The front of a robot's wrist case must be closed by a piece that carries the tool shaft's bearings. From the case's front face, forward positive, the case offers a 100 mm bore 9 mm deep, and six M4 threads on a 113 mm circle; it is 124 mm across. A pair of 50 x 65 x 7 angular contact bearings lies from −5 to 9, and a ring with four M4 screws on a 77 mm circle clamps them from behind. A 60 x 72 x 7 seal runs on the shaft at 14 to 21. The tool's flange turns close in front: its back is at 22, and its rim, from 88 to 110 mm across, reaches back to 17. The joint sees up to 40 N m of bending in an emergency stop. Grease must stay in and welding dust out, and the joint needs a 4 mm gauge hole for its zero. The yearly need is 500.

Every working surface is round about one axis, so this is a turned piece. It sits far out on the arm, so I use 6061-T6, from hollow bar to save cutting.

The spigot and the bearing seat both open to the back and can be turned in one clamping, which keeps the tool shaft true to the case. The 65 mm seat ends at a shoulder at 9. Its rear edge is 0.4 mm short of the bearings, so the clamping ring bears on them and not on the nose.

A groove in the spigot holds an O-ring against the grease. In front, a boss 84 mm across carries the seal's seat.

At 40 N m the hardest-worked case screw pulls 4 × 40 / (6 × 0.113) = 236 N, so M4 is ample. The heads are sunk 5 mm into the 14 mm flange. The gauge hole is reamed in its rim.

The part in FreeCAD (millimetres):

```python
"""Wrist nose. z runs forward along the tool shaft, and the case's front face is at z = 145."""

import math
import FreeCAD as App
import Part
from FreeCAD import Vector

UP = Vector(0, 0, 1)
DOWN = -UP


def polar(r, angle):
    return r * math.cos(math.radians(angle)), r * math.sin(math.radians(angle))


def ring(d, count, first=0):
    return [polar(d / 2, first + 360 * k / count) for k in range(count)]


LEAD = 0.5  # lead-in of seats and spigots
SEAL_LEAD = (LEAD, 30)
FIT = 0.08  # taken off a spigot
CORD, CORD_GAP = 2, 1.5  # the O-ring's cord, and the depth of its groove
PITCH = {3: 0.5, 4: 0.7, 5: 0.8, 6: 1, 8: 1.25, 10: 1.5, 12: 1.75, 16: 2}
CLEAR = {3: 3.4, 4: 4.5, 5: 5.5, 6: 6.6, 8: 9, 10: 11, 12: 13.5, 16: 18}
WRIST_FACE_X = 145
NOSE_R = 62


def turned(profile):
    """Revolves corners (radius, z) about z."""
    points = [Vector(r, 0, z) for r, z in profile]
    solid = Part.Face(Part.makePolygon(points + points[:1])).revolve(Vector(0, 0, 0), UP, 360)
    if solid.Volume < 0:
        solid.reverse()
    return solid


def lead_length(width, angle=45):
    return round(width / math.tan(math.radians(angle)), 2)


def ring_groove(r, z):
    """The corners of a spigot's groove for one of the large O-rings."""
    return [(r, z - 0.7 * CORD), (r - CORD_GAP, z - 0.7 * CORD), (r - CORD_GAP, z + 0.7 * CORD), (r, z + 0.7 * CORD)]


def drill(d, depth, core, core_depth, lift=1):
    """A tapped or reamed hole from the origin up along z, with its core drill's point."""
    return turned([(0, -lift), (d / 2, -lift), (d / 2, depth), (core / 2, depth),
                   (core / 2, core_depth), (0, core_depth + 0.3 * core)])


def zero_mark(point):
    """Each joint has one on either side. They line up in the reference pose, where a two-pin gauge goes in and the encoder is zeroed.."""
    return drill(4, 4, 3.8, 4.5).rotated(Vector(0, 0, 0), Vector(0, 1, 0), -90).translated(point)


NOSE_SPOTS, NOSE_SPIGOT = ring(113, 6, 30), 100
PAIR_X = (140, 154)  # the flange shaft's two bearings, back to back; the nut closes their preload
NOSE_X = (WRIST_FACE_X + 14, 166)  # front of the nose's flange and of its boss
NOSE_BACK = PAIR_X[0] + 0.4  # the outer rings stand proud, so that the retainer bears on them
NOSE_SKIRT_X, NOSE_RING_X = WRIST_FACE_X - 8, WRIST_FACE_X - 4.5
SPIGOT_R = (NOSE_SPIGOT - FIT) / 2
NOSE = [(32.5, NOSE_BACK + LEAD), (32.5 + LEAD, NOSE_BACK), (45, NOSE_BACK), (45, NOSE_SKIRT_X),
        (SPIGOT_R - LEAD, NOSE_SKIRT_X), (SPIGOT_R, NOSE_SKIRT_X + LEAD),
        *ring_groove(SPIGOT_R, NOSE_RING_X), (SPIGOT_R, WRIST_FACE_X),
        (NOSE_R - LEAD, WRIST_FACE_X), (NOSE_R, WRIST_FACE_X + LEAD),
        (NOSE_R, NOSE_X[0]), (42, NOSE_X[0]), (42, NOSE_X[1] - LEAD), (42 - LEAD, NOSE_X[1]),
        (36 + LEAD, NOSE_X[1]), (36, NOSE_X[1] - lead_length(*SEAL_LEAD)),
        (36, NOSE_X[1] - 7), (30.5, NOSE_X[1] - 7), (30.5, PAIR_X[1]), (32.5, PAIR_X[1])]

NOSE_HOLES = []
for x, y in NOSE_SPOTS:
    seat = Vector(x, y, WRIST_FACE_X + 9)
    NOSE_HOLES.append(Part.makeCylinder(8 / 2, 5, seat))
    NOSE_HOLES.append(Part.makeCylinder(CLEAR[4] / 2, 10, seat, DOWN))

NOSE_MARK = zero_mark(Vector(NOSE_R, 0, 152))
RETAINER_SPOTS = ring(77, 4, 45)
thread = drill(4, 9, round(4 - PITCH[4] + 0.01, 1), 9 + 3 * PITCH[4])
RETAINER_THREADS = [thread.translated(Vector(x, y, NOSE_BACK)) for x, y in RETAINER_SPOTS]

nose = turned(NOSE)
# front rim of the flange
rim = [e for e in nose.Edges if isinstance(e.Curve, Part.Circle)
       and abs(e.Curve.Radius - NOSE_R) < 1e-4 and abs(e.Curve.Center.z - NOSE_X[0]) < 1e-4]
nose = nose.makeFillet(1, rim)
for hole in NOSE_HOLES + RETAINER_THREADS + [NOSE_MARK]:
    nose = nose.cut(hole)

result = nose
Part.show(result)
```
